This plate is the seat of a robot on its welded pedestal, 3,000 a year. From the robot's vertical axis, the cast foot above is 340 mm square with 18 mm holes on a 290 mm square, has two 10 mm dowels at y ±155 that rise 10 mm into it, and is hollow underneath within a 220 mm circle. Below, two 10 mm side walls stand at y 110 to 120 on either side, from x -160 to 200, and two 10 mm cross walls between them at x 40 to 50 and 175 to 185. An overrun tilts the foot with 3.8 kN m or twists it with 4.8 kN m, and the foot needs a flat seat although the pedestal distorts in welding.

Welding bends the plate, so its seat has to be made afterwards. I laser-cut it from 20 mm S235, weld it to the walls, and then face 2 mm off to leave 18 mm.

A 200 mm island in the middle isn't faced. Six 6 mm holes there hold the work during facing, and the island stands 2 mm proud inside the hollow foot, where it touches nothing. With a hole on the x axis, two of the others, at x 42.5, y ±73.6, would open onto the cross wall at x 40 to 50, and no screw would pass them. So I turn the circle of holes by 30 degrees, which leaves all six at least 20 mm from that wall.

The outline is 430 x 380 mm with 30 mm corner chamfers. It runs 35 mm past the walls' ends, which leaves a ledge for the weld, and supports the whole foot. Four M16 threads go right through. The robot turns, so the tilting moment can act across the bolts' 410 mm diagonal. It then loads one bolt with 3.8 kN m / 0.41 m = 9.3 kN, which 18 mm of thread carries easily. The two dowel holes are reamed after facing, 14 mm deep, so the dowels can't fall through.

CAD program (build123d, mm):

```python
"""Top plate."""

import math
from collections import namedtuple
from build123d import *

X, Y, Z = Vector(1, 0, 0), Vector(0, 1, 0), Vector(0, 0, 1)
Holes = namedtuple("Holes", "kind d depth way at sink sink_d", defaults=(0, 0))  # kind: clear, tap, tap through, ream, plain
Bore = namedtuple("Bore", "way at steps cored", defaults=(0,))  # steps: (diameter, depth[, FIT])
Pocket = namedtuple("Pocket", "way at length width radius stock")
Slot = namedtuple("Slot", "way at along width length depth")


def on(point, way):
    """The plane through a point that looks along way."""
    across = Y if abs(way.X) > 0.9 else X
    return Plane(point, x_dir=across - way * across.dot(way), z_dir=way)


def polar(radius, angle):
    return radius * math.cos(math.radians(angle)), radius * math.sin(math.radians(angle))


def spots(centre, way, places):
    return tuple(tuple(on(centre, way).from_local_coords(place)) for place in places)


def bolt_circle(centre, way, diameter, count, first=0, omit=()):
    return spots(centre, way, [polar(diameter / 2, first + 360 * k / count) for k in range(count) if k not in omit])


def corners(length, width):
    return [(i * length / 2, j * width / 2) for i, j in ((1, 1), (-1, 1), (-1, -1), (1, -1))]


PITCH = {3: 0.5, 4: 0.7, 5: 0.8, 6: 1, 8: 1.25, 10: 1.5, 16: 2}  # ISO 261 coarse
CLEAR = {3: 3.4, 4: 4.5, 5: 5.5, 6: 6.6, 8: 9, 10: 11, 16: 18}  # ISO 273
SINK = {3: 6, 4: 8, 5: 10, 6: 11, 8: 15, 10: 18}
LEAD_IN = 0.5
TOP_PLATE = (-195, 235, 190, 18, 30)  # rear, front, half width, thickness, corner
ISLAND_D, FACING = 200, 2  # the top plate is faced after welding, but for an island under the hollow base by which it is held
FOOT_BOLTS = 290
TOP_PLATE_TAPS = Holes("tap through", 16, TOP_PLATE[3], Z, spots((0, 0, TOP_PLATE[3]), Z, corners(FOOT_BOLTS, FOOT_BOLTS)))
FOOT_DOWEL, FOOT_DOWEL_PLACES, FOOT_DOWEL_RISE = (10, 24), [(0, -155), (0, 155)], 10
TOP_PLATE_DOWELS = Holes("ream", FOOT_DOWEL[0], FOOT_DOWEL[1] - FOOT_DOWEL_RISE, Z, spots((0, 0, TOP_PLATE[3]), Z, FOOT_DOWEL_PLACES))
ISLAND_HOLES = Holes("plain", 6, TOP_PLATE[3] + FACING, Z, bolt_circle((0, 0, TOP_PLATE[3] + FACING), Z, 170, 6, 30))  # turned clear of the cross wall


def half_section(points):
    """A closed outline of (radius, z), to revolve about Z."""
    with BuildSketch(Plane.XZ) as sketch:
        with BuildLine():
            Polyline(*points, close=True)
        make_face()
    return sketch.sketch


def hull_path(circles):
    """Where a band round circles (u, v, radius), taken anticlockwise, meets each, passes its middle, and leaves it."""
    leave = [math.atan2(b[1] - a[1], b[0] - a[0]) - math.acos((a[2] - b[2]) / math.dist(a[:2], b[:2])) for a, b in zip(circles, [*circles[1:], circles[0]])]
    arcs = []
    for k, (u, v, radius) in enumerate(circles):
        wrap = (leave[k] - leave[k - 1]) % math.tau
        arcs.append([(u + radius * math.cos(leave[k - 1] + wrap * t), v + radius * math.sin(leave[k - 1] + wrap * t)) for t in (0, 0.5, 1)])
    return arcs


def hull(plane, circles):
    """A section of arcs and their tangents."""
    arcs = hull_path(circles)
    with BuildSketch(plane) as sketch:
        with BuildLine():
            for arc, following in zip(arcs, [*arcs[1:], arcs[0]]):
                ThreePointArc(*arc)
                Line(arc[2], following[0])
        make_face()
    return sketch.sketch


def oblong(u0, u1, v0, v1, radius):
    return [(u1 - radius, v1 - radius, radius), (u0 + radius, v1 - radius, radius), (u0 + radius, v0 + radius, radius), (u1 - radius, v0 + radius, radius)]


def hole_steps(holes):
    """Diameters and depths of one hole, from its mouth."""
    steps = [(holes.sink_d or SINK[holes.d], holes.sink)] if holes.sink else []
    if holes.depth:
        steps.append((CLEAR[holes.d] if holes.kind == "clear" else holes.d, holes.depth))
    if holes.kind == "tap":
        steps.append((holes.d - PITCH[holes.d], holes.depth + 2 * PITCH[holes.d]))
    if holes.kind == "ream":
        steps.append((holes.d - 0.2, holes.depth + 1))
    return steps


def bore_line(bore):
    line, top = [(0, 0)], 0
    for d, depth, *fit in bore.steps:
        line += [(d / 2 + LEAD_IN, -top), (d / 2, -top - LEAD_IN)] if fit else [(d / 2, -top)]
        line.append((d / 2, -depth))
        top = depth
    return [*line, (0, -top)]


def slot_mouth(slot):
    with BuildSketch(Plane(slot.at, x_dir=slot.along, z_dir=slot.way)) as mouth:
        SlotOverall(slot.length, slot.width)
    return mouth.sketch


def machine(*features):
    """Cuts flats, pockets, slots, bores and holes in the part that is being built."""
    for feature in features:
        if isinstance(feature, Holes):
            with Locations(*(on(point, feature.way) for point in feature.at)):
                for d, depth in hole_steps(feature):
                    Cylinder(d / 2, depth, align=BELOW, mode=Mode.SUBTRACT)
        elif isinstance(feature, Bore):
            revolve(on(feature.at, feature.way) * half_section(bore_line(feature)), Axis(feature.at, feature.way), mode=Mode.SUBTRACT)
        elif isinstance(feature, Slot):
            extrude(slot_mouth(feature), feature.depth, dir=-feature.way, mode=Mode.SUBTRACT)
        elif isinstance(feature, Pocket):
            floor = hull(on(feature.at, feature.way), oblong(-feature.length / 2, feature.length / 2, -feature.width / 2, feature.width / 2, feature.radius))
            extrude(floor, feature.stock + 1, dir=feature.way, mode=Mode.SUBTRACT)
        else:
            with Locations(on(feature.at, feature.way)):
                Box(feature.length, feature.width, feature.stock + 1, align=ABOVE, mode=Mode.SUBTRACT)


ABOVE, BELOW = (Align.CENTER, Align.CENTER, Align.MIN), (Align.CENTER, Align.CENTER, Align.MAX)


def pedestal_plate(sizes, *holes):
    rear, front, half, thickness, corner = sizes
    with BuildPart() as plate:
        with BuildSketch() as outline:
            with Locations(((rear + front) / 2, 0)):
                Rectangle(front - rear, 2 * half)
            chamfer(outline.vertices(), corner)
        extrude(amount=thickness)
        machine(*holes)
    return plate.part


with BuildPart() as plate:
    add(pedestal_plate(TOP_PLATE, TOP_PLATE_TAPS))
    Cylinder(ISLAND_D / 2, TOP_PLATE[3] + FACING, align=ABOVE)
    machine(TOP_PLATE_DOWELS, ISLAND_HOLES)

result = plate.part
```
